The robot's head is a ball, 374 mm outside, split upright through the ears. Please design the rear half; we build 100 heads a year. Datum is the ball's centre.

The front half has a 3 mm wall and ends 0.2 mm ahead of the split. It carries a styling groove, a level ring 150 mm across and 1.5 mm wide on the crown, which should run on. Each ear plugs into a round 76 mm hole centred on the split, half in each part. Inside stand two plastic blocks with pilot holes for 3.5 mm screws, 92 mm below the centre and 52° either side of straight back; their faces follow a 183.9 mm radius. The head turns over a fixed torso whose top lies about 137 mm below the centre where the ball's edge passes. Someone may lean on the crown with 200 N, shared by both halves.

Half a ball pulls straight off a tool, since nothing lies behind its widest plane. I vacuum form it from 6 mm ABS sheet: half a ball has twice the area of its mouth, so the sheet thins to 3 mm on average, the same wall as the front. A hollow tool keeps the outside true, and a plug that pushes the sheet in first evens out the stretch. Then I trim it on a router and paint it.

The edge at the split ends 0.2 mm behind the centre plane, so the halves meet with a 0.4 mm gap and never fight each other. The ears bridge that gap at both sides, in half-round cut-outs of 76 mm.

Below, the shell is cut level at 132 mm under the centre. That leaves about 5 mm over the torso, enough to turn freely while hiding the neck. The crown's groove is routed 1.5 mm wide and about 0.7 mm deep, leaving most of the wall to carry a leaning hand.

Two 4.5 mm holes, drilled in a jig, match the blocks. With only two screws the half comes off quickly once the ears are out, and they sit at the back, out of a visitor's view.

The model, in FreeCAD:

```python
"""Helmet back. The origin lies on the floor, 1092 mm under the ball's centre; +y points to the rear and z up."""

import math
import FreeCAD as App
import Part
from FreeCAD import Vector

WALL = 3  # formed ABS covers
SEAM = 0.8  # each half of the helmet ends a quarter of this from the split
CLEAR = {3: 3.4, 4: 4.5, 5: 5.5, 6: 6.6, 8: 9, 10: 11}  # clearance holes
PANEL_GROOVE = (1.5, 0.7)  # width, depth
HEAD_R, HEAD_Z, HEAD_LOW = 187, 1092, 960
EAR_HOLE = 76
CROWN_SEAM = 150  # diameter of the groove round the helmet's top
BLOCK = 24
JOINT_T = 5
BRIDGE_Z = 928
BRIDGE_TOP = BRIDGE_Z + JOINT_T
NECK_HUB_Z = 38
NECK_HUB = (48, 14, 38)
HEAD_PLATE_Z, HEAD_T = BRIDGE_TOP + NECK_HUB_Z + NECK_HUB[1], 3
HEAD_FLOOR = HEAD_PLATE_Z + HEAD_T
HEAD_BLOCKS = (68, -68, 128, -128)


def polar(radius, degrees, z=0):
    """A point round the robot's upright axis; 0 degrees is straight ahead, 90 is its left."""
    return Vector(radius * math.sin(math.radians(degrees)), -radius * math.cos(math.radians(degrees)), z)


def ball(radius):
    return Part.makeSphere(radius, Vector(0, 0, HEAD_Z))


def hole(point, way, diameter, depth):
    """A drill that reaches depth to each side of the point."""
    way = Vector(way).normalize()
    return Part.makeCylinder(diameter / 2, 2 * depth, point - way * depth, way)


def helmet_hole(degrees):
    drop = HEAD_FLOOR + BLOCK / 2 - HEAD_Z
    way = polar(math.sqrt(HEAD_R**2 - drop**2), degrees, drop)
    return hole(way + Vector(0, 0, HEAD_Z), way, CLEAR[4], 8)


CROWN_FLOOR = HEAD_Z + math.sqrt(HEAD_R**2 - (CROWN_SEAM / 2) ** 2) - PANEL_GROOVE[1]

half = Part.makeBox(1998, 999 - SEAM / 4, 1999 - HEAD_LOW, Vector(-999, SEAM / 4, HEAD_LOW))
shell = ball(HEAD_R).common(half)
shell = shell.cut(ball(HEAD_R - WALL))
shell = shell.cut(hole(Vector(0, 0, HEAD_Z), Vector(1, 0, 0), EAR_HOLE, 1500))

crown = Vector(0, 0, CROWN_FLOOR)
groove = Part.makeCylinder((CROWN_SEAM + PANEL_GROOVE[0]) / 2, WALL, crown)
groove = groove.cut(Part.makeCylinder((CROWN_SEAM - PANEL_GROOVE[0]) / 2, WALL, crown))
shell = shell.cut(groove)

for a in HEAD_BLOCKS[2:]:
    shell = shell.cut(helmet_hole(a))

result = shell
Part.show(result)
```
